A spraying drone stands on four carbon legs, and each needs a socket under the hub's lower plate. The datum is the point where the leg's axis meets the plate's underside, with x outward. The plate offers M4 threads at (0, 22), (0, -22) and (-23, 0) mm. The leg is 25 mm outside, leans out 18.5 degrees, ends 10 mm down its axis and has a 3.1 mm cross hole along y, 20 mm down.

One M4 button head, 7.6 mm across and 2.2 mm high, hangs under the plate at x = -9.5 mm and y = 8.4 or -8.4 mm, depending on the corner; one part must serve all four. A 3 g landing pushes about 250 N up the leg and bends it with about 10 N m at the socket. A climb at full thrust pulls with 150 N. The leg must be replaceable with the hub closed. It gets wet with chemicals; 6,000 a year.

A leaning bore under a level flange, 6,000 times a year, suits die-casting in A380. The bore and screw seats are then machined, and powder coating keeps the chemicals off.

The socket is 30 mm across and grips the leg from its end to 36 mm down, with a wall of 2.4 mm. A 2 mm slit runs the whole length and on through the flange. If it stopped below the flange, the upper end couldn't close on the leg. The pinch screw passes 15.3 mm from the leg's axis through ears 9 mm deep, so that it pulls along the wall and bends it little.

Grip alone needn't hold the leg: an M3 screw through the cross hole clocks it and carries the pull. The flange is 6 mm thick, spot-faced to 5 mm under its three screws, which go in from below. Two shallow reliefs clear the button head, so the same casting fits every corner.

The model, in CadQuery:

```python
"""Leg socket. Its screws go in from below, so that it comes off without opening the hub. The far boss of the cross screw is tapped M3."""

import math
import cadquery as cq

DRAFT = 1.0  # degrees, on moulded walls
LEAST_DRAFT = 0.6  # in bores and on faces that bear
CLEARANCE = {3: 3.4, 4: 4.5}  # screw holes
LEAD_IN = 0.5
PINCH_PLAY = 0.15  # of a tube in a slit fitting, before the screw is tightened
ARM_ANGLES = (45, 135, 225, 315)
INNER_START = 76
SHELL_DRAFT = 1.5
CLAMP_XS = (10, 59)
CLAMP_FOOT_Y = 17
LEG_X = 117
LEG_Y = 75
LEG_LEAN = 18.5
LEG_D = 25
GRIP_D = 30  # over the socket
EAR_R, EAR_OUT, EAR_T, SLIT_W = 4.2, 15.3, 9, 2  # a pinch screw passes close by the leg in deep ears, so that it pulls along the wall and doesn't bend it
HIP_L, HIP_SEAT, HIP_EAR, HIP_SLIT, HIP_FLANGE_T, HIP_EYE_D = 36, 10, 29, 36, 6, 19  # the slit runs on through the flange, so that the socket can close on the leg
HIP_CROSS, HIP_BOSS_D, HIP_BOSS_Y = 20, 7, 17  # down the leg to the cross screw that clocks it and keeps it in
HIP_SCREWS, HIP_LUG_R, HIP_RELIEF_D, HIP_RELIEF_DEPTH = ((0, 22), (-23, 0), (0, -22)), 5, 9, 2.6
HIP_SPOT_D, HIP_SPOT_T = 10, 5  # spot faces for those screws, and the flange left under them
HIP_GATE_X = -27.4
GRIP_BORE = LEG_D + PINCH_PLAY


def tan(degrees):
    return math.tan(math.radians(degrees))


def polar(radius, degrees):
    return cq.Vector(radius * math.cos(math.radians(degrees)), radius * math.sin(math.radians(degrees)))


def lean(body):
    """Tilts a body from upright, so that its z runs up a leg."""
    return body.rotate((0, 0, 0), (0, 1, 0), -LEG_LEAN)


def pinch_ears(height):
    """Ears on the +x side of a grip round Z, with a screw along y at the height."""
    low, high = height - EAR_R, height + EAR_R
    end, r = EAR_OUT + EAR_R, EAR_R - 0.2
    return (
        cq.Workplane("XZ")
        .moveTo(LEG_D / 4, low)
        .lineTo(end - r, low)
        .tangentArcPoint((r, r))
        .lineTo(end, high - r)
        .tangentArcPoint((-r, r))
        .lineTo(LEG_D / 4, high)
        .close()
        .extrude(EAR_T + SLIT_W / 2, both=True, taper=2 * DRAFT)
    )


def pinch_slit(end, mouth):
    """The slit between the ears; it widens toward its mouth."""
    wide = SLIT_W / 2 + abs(end - mouth) * tan(LEAST_DRAFT) / 2
    narrow = SLIT_W - wide
    return (
        cq.Workplane("YZ")
        .polyline([(-narrow, end), (narrow, end), (wide, mouth), (-wide, mouth)])
        .close()
        .extrude(2 * EAR_OUT)
    )


def hip_core():
    """The bore of a leg socket."""
    r = GRIP_BORE / 2
    return (
        cq.Workplane("XZ")
        .polyline([
            (0, -HIP_L),
            (r + LEAD_IN, -HIP_L),
            (r, LEAD_IN - HIP_L),
            (r, -HIP_SEAT),
            (HIP_EYE_D / 2 + LEAD_IN, -HIP_SEAT),
            (HIP_EYE_D / 2, HIP_FLANGE_T),
            (0, HIP_FLANGE_T),
        ])
        .close()
        .revolve(360, (0, 0, 0), (0, 1, 0))
    )


def hip_reliefs():
    """Room for the button head that hangs under the plate, whichever side it lies on."""
    head = polar(INNER_START + CLAMP_XS[1], ARM_ANGLES[0]) + polar(CLAMP_FOOT_Y, ARM_ANGLES[0] - 90) - cq.Vector(LEG_X, LEG_Y)
    return (
        cq.Workplane("XY")
        .pushPoints([(head.x, side * head.y) for side in (1, -1)])
        .circle(HIP_RELIEF_D / 2)
        .extrude(-HIP_RELIEF_DEPTH, taper=LEG_LEAN + 5)
    )


def hip_flange():
    (_, y), (x, _), _ = HIP_SCREWS
    plate = (
        cq.Workplane("XY")
        .polyline([
            (GRIP_D / 2 + 4, 0),
            (0, y + 2 * HIP_LUG_R - 1),
            (x - 2 * HIP_LUG_R + 2, 0),
            (0, -y - 2 * HIP_LUG_R + 1),
        ])
        .close()
        .extrude(-HIP_FLANGE_T)
        .edges("|Z and (not >X)").fillet(HIP_LUG_R)
        .edges("|Z and >X").fillet(GRIP_D / 2 - 3)
    )
    rim = GRIP_D * tan(SHELL_DRAFT) - HIP_FLANGE_T
    section = (
        cq.Workplane("YZ")
        .polyline([(0, -HIP_FLANGE_T), (GRIP_D, rim), (GRIP_D, 0), (-GRIP_D, 0), (-GRIP_D, rim)])
        .close()
        .extrude(2 * GRIP_D, both=True)
    )
    return plate.intersect(section)


def hip_casting():
    """A leg socket before it is bored and drilled; its origin is on the leg's axis, under the plate."""
    grip = cq.Workplane("XY").workplane(offset=-HIP_L).circle(GRIP_D / 2).extrude(HIP_L + HIP_SEAT)
    bosses = (
        cq.Workplane("XZ", origin=(0, 0, -HIP_CROSS))
        .circle(HIP_BOSS_D / 2 + HIP_BOSS_Y * tan(DRAFT))
        .extrude(HIP_BOSS_Y, both=True, taper=DRAFT)
    )
    above = cq.Workplane("XY").box(100, 100, 50, centered=(True, True, False))
    gate = cq.Workplane("YZ", origin=(HIP_GATE_X, 0, 0)).rect(100, 100).extrude(-20)
    return (
        lean(grip)
        .cut(above)
        .union(hip_flange())
        .union(lean(pinch_ears(-HIP_EAR)))
        .union(lean(bosses))
        .cut(hip_reliefs())
        .cut(lean(gate))
        .cut(lean(pinch_slit(HIP_SLIT - HIP_L, -HIP_L)))
    )


pinch_hole = (
    cq.Workplane("XZ", origin=(EAR_OUT, 0, -HIP_EAR))
    .circle(CLEARANCE[3] / 2)
    .extrude(EAR_T + SLIT_W, both=True)
)
cross = cq.Workplane("XZ", origin=(0, 0, -HIP_CROSS))  # z toward the screw's head
under = cq.Plane(origin=(0, 0, -HIP_FLANGE_T), xDir=(1, 0, 0), normal=(0, 0, -1))

socket = (
    hip_casting()
    .cut(lean(hip_core()))
    .cut(lean(pinch_hole))
    .copyWorkplane(cq.Workplane(under))
    .pushPoints(HIP_SCREWS)
    .cboreHole(CLEARANCE[4], HIP_SPOT_D, HIP_FLANGE_T - HIP_SPOT_T)
    .cut(lean(cross.circle(CLEARANCE[3] / 2).extrude(GRIP_D)))
    .cut(lean(cross.circle(3 / 2).extrude(-GRIP_D, combine=False)))
)

result = socket
```
